Design the hand lever of a two-hole desk punch. Datum: the pivot axis at mid-width; y toward the free edge, z square to the palm face.

It turns on two brackets, each 13.8 mm wide, centred at x = ±35. At each bracket two rivets cross it: a pivot at (0, 0) and a drive rivet at (y 7.86, z -3.5), which pushes a punch pin with 700 N. The rivets have a 4 mm shank under an outside head, stepping down to a 2.5 mm tail 15.8 mm from the head, and are closed over 17 mm from it. The lever must swing freely after that.

A spring leg pushes up under the top at z = 7, about 6.5 mm behind each pivot.

The palm presses with 200 N or somewhat more; make that go as far as possible. Stay within 82 mm of the pivot, 90 mm of width and 10 mm above and below the axis. From above, the user must see the paper stops, at x = ±21.5 below. 500,000 a year.

Reach is what lightens the push: 79 mm to the tip against a drive rivet 8.6 mm from the pivot gives 9.2:1.

One drawn shell of 1.2 mm S355 makes palm face and both arms. A flange turned down all round stiffens it, 7 mm deep at the tip and deepening to round cheeks at the pivots. Large corner radii, 27 mm at the free edge, suit the draw and the palm.

An arch 53 mm wide divides the front into two arms, so the stops stay in view. Each arm is 17 mm wide, as the rivets ask, with 14.6 mm inside. That leaves 0.4 mm a side round the bracket.

The outer cheeks have 4.2 mm holes for the shank and the inner ones 2.7 mm for the tail, so the rivet's shoulder stops against the inner cheek. They are cam-pierced after forming, to be in line.

The top curls down between the cheeks and closes the front, leaving 0.3 mm seams where blank notches let it fold. Paint finishes it.

The model, in CadQuery:

```python
"""Lever."""

from math import cos, radians, sin, sqrt, tan
import cadquery as cq

SPACING = 70
CRANK = 8.6  # pivot rivet to drive rivet
LEVER_RISE, CRANK_RISE = 47, 23  # from the table, at rest
SIDES = (-1, 1)
REACH = 120  # beyond any piece
LEVER_T = 1.2
ARM_W, LEVER_L, LEVER_TOP = 17, 79, 8.2
LEVER_W, ARM_INSIDE = SPACING + ARM_W, ARM_W - 2 * LEVER_T
LEVER_CORNER_R, LEVER_EDGE_R = 27, 3 * LEVER_T
ARCH_Y, ARCH_R, ARCH_LEAN = 40, 14, 42
NOSE_Y, NOSE_R, NOSE_EDGE_R, NOSE_TAPER = 1, 8.3, 2.2, 20
NOSE_Z, CHEEK_Z = LEVER_TOP - NOSE_R, LEVER_TOP - 2 * NOSE_R
CURL_Z = -2  # where each curl ends
SEAM_Y, SEAM_W = -2, 0.3
BEAD_R, BEAD_H = 3.5, 0.3
OUTER_RIM = [(9, CHEEK_Z), (72, 1)]  # lower edge of the outer flange, which runs on level round the tip
INNER_RIM = [(7, CHEEK_Z), (26, 1)]  # and of the arch's flange
RIM_BLEND = 15
DRIVE_AT = (CRANK * cos(radians(CRANK_RISE - LEVER_RISE)), CRANK * sin(radians(CRANK_RISE - LEVER_RISE)))
RIVET_D = 4
TAIL_D = 2.5
RIVET_PLAY = 0.2  # in the lever, before paint


def arm_section(inset, edge_r, bottom):
    """One arm cut across, with y = 0 on the nose's axis."""
    height = NOSE_R - inset - bottom
    return (
        cq.Sketch()
        .push([(0, bottom + height / 2)])
        .rect(ARM_W - 2 * inset, height)
        .reset()
        .vertices(">Y")
        .fillet(edge_r - inset)
    )


def lever_form(inset, bottom):
    """The solid under the lever's outer face (inset 0) or under its inner face (inset LEVER_T)."""
    top = LEVER_TOP - inset
    # Palm face, less the arch, whose crown leans toward the nose
    form = (
        cq.Workplane("XY", origin=(0, NOSE_Y, bottom))
        .box(LEVER_W - 2 * inset, LEVER_L - inset - NOSE_Y, top - bottom, centered=(True, False, False))
        .edges("|Z and >Y")
        .fillet(LEVER_CORNER_R - inset)
    )
    half, arch_r = (SPACING - ARM_W) / 2 + inset, ARCH_R + inset
    arch = (
        cq.Workplane("XY", origin=(0, ARCH_Y + inset * tan(radians(45 - ARCH_LEAN / 2)), top))
        .moveTo(-half, -REACH)
        .lineTo(-half, -arch_r)
        .tangentArcPoint((arch_r, arch_r))
        .lineTo(half - arch_r, 0)
        .tangentArcPoint((arch_r, -arch_r))
        .lineTo(half, -REACH)
        .close()
        .val()
    )
    lean = cq.Vector(0, -REACH * tan(radians(ARCH_LEAN)), -REACH)
    form = form.cut(cq.Solid.extrudeLinear(arch, [], lean))
    form = form.faces(">Z").edges("not <Y").fillet(LEVER_EDGE_R - inset)

    for side in SIDES:
        at = (side * SPACING / 2, NOSE_Y, NOSE_Z)
        # The edge radius runs down toward the noses
        taper = (
            cq.Workplane("XZ", origin=at)
            .placeSketch(
                arm_section(inset, LEVER_EDGE_R, bottom - NOSE_Z).moved(cq.Location(cq.Vector(0, 0, -NOSE_TAPER))),
                arm_section(inset, NOSE_EDGE_R, bottom - NOSE_Z),
            )
            .loft(ruled=True)
        )
        section = arm_section(inset, NOSE_EDGE_R, 0)
        curl = cq.Workplane("XZ", origin=at).placeSketch(section).revolve(90, (0, 0, 0), (1, 0, 0))
        front = cq.Workplane(cq.Plane(at, (1, 0, 0), (0, 0, -1))).placeSketch(section).extrude(NOSE_Z - bottom)
        # A bead round each nose, which runs out into the top
        bead_y = BEAD_R - BEAD_H - NOSE_R
        bead = (
            cq.Workplane("XY", origin=at)
            .moveTo(0, bead_y)
            .circle(BEAD_R - inset)
            .revolve(120, (0, 0, 0), (-1, 0, 0))
        )
        bead_front = cq.Workplane("XY", origin=at).moveTo(0, bead_y).circle(BEAD_R - inset).extrude(bottom - NOSE_Z)
        form = form.union(taper).union(curl).union(front).union(bead).union(bead_front)
    return form


def below(rim, reach):
    """In side view, all that lies under a flange's edge."""
    knee, end = rim
    curl_y = NOSE_Y - sqrt(NOSE_R**2 - (NOSE_Z - CURL_Z) ** 2)
    bends = cq.selectors.BoxSelector((-1, knee[0] - 1, knee[1] - 1), (1, end[0] + 1, end[1] + 1))
    return (
        cq.Workplane("YZ", origin=(-reach, 0, 0))
        .moveTo(NOSE_Y, CHEEK_Z)
        .threePointArc(
            (NOSE_Y - NOSE_R * sin(radians(45)), NOSE_Z - NOSE_R * cos(radians(45))),
            (curl_y, CURL_Z),
        )
        .lineTo(-REACH, CURL_Z)
        .lineTo(-REACH, -REACH)
        .lineTo(REACH, -REACH)
        .lineTo(REACH, end[1])
        .lineTo(*end)
        .lineTo(*knee)
        .close()
        .extrude(2 * reach)
        .edges(bends)
        .fillet(RIM_BLEND)
    )


def seams():
    """The fine gaps between curls and cheeks."""
    return (
        cq.Workplane("XY")
        .pushPoints([
            (s * SPACING / 2 + k * (ARM_INSIDE - SEAM_W) / 2, SEAM_Y - NOSE_R, CURL_Z - 1)
            for s in SIDES for k in SIDES
        ])
        .box(SEAM_W, NOSE_R, 2 * NOSE_R, centered=(True, False, False))
    )


lever = lever_form(0, CHEEK_Z - 1).cut(lever_form(LEVER_T, CHEEK_Z - 2))
lever = lever.cut(below(OUTER_RIM, REACH)).cut(below(INNER_RIM, SPACING / 2))
lever = lever.cut(  # the curls end above the cheeks
    cq.Workplane("XY")
    .pushPoints([(s * SPACING / 2, NOSE_Y - REACH, CURL_Z - REACH) for s in SIDES])
    .box(ARM_INSIDE, REACH, REACH, centered=(True, False, False))
)
lever = lever.cut(seams())
# Rivet holes: the shank's in the outer cheeks, the tail's in the inner ones
lever = lever.cut(
    cq.Workplane("YZ", origin=(-SPACING / 2, 0, 0))
    .pushPoints([(0, 0), DRIVE_AT])
    .circle((TAIL_D + RIVET_PLAY) / 2)
    .extrude(SPACING)
)
for side in SIDES:
    lever = lever.cut(
        cq.Workplane("YZ", origin=(side * LEVER_W / 2 - 2 * LEVER_T, 0, 0))
        .pushPoints([(0, 0), DRIVE_AT])
        .circle((RIVET_D + RIVET_PLAY) / 2)
        .extrude(4 * LEVER_T)
    )

result = lever
```
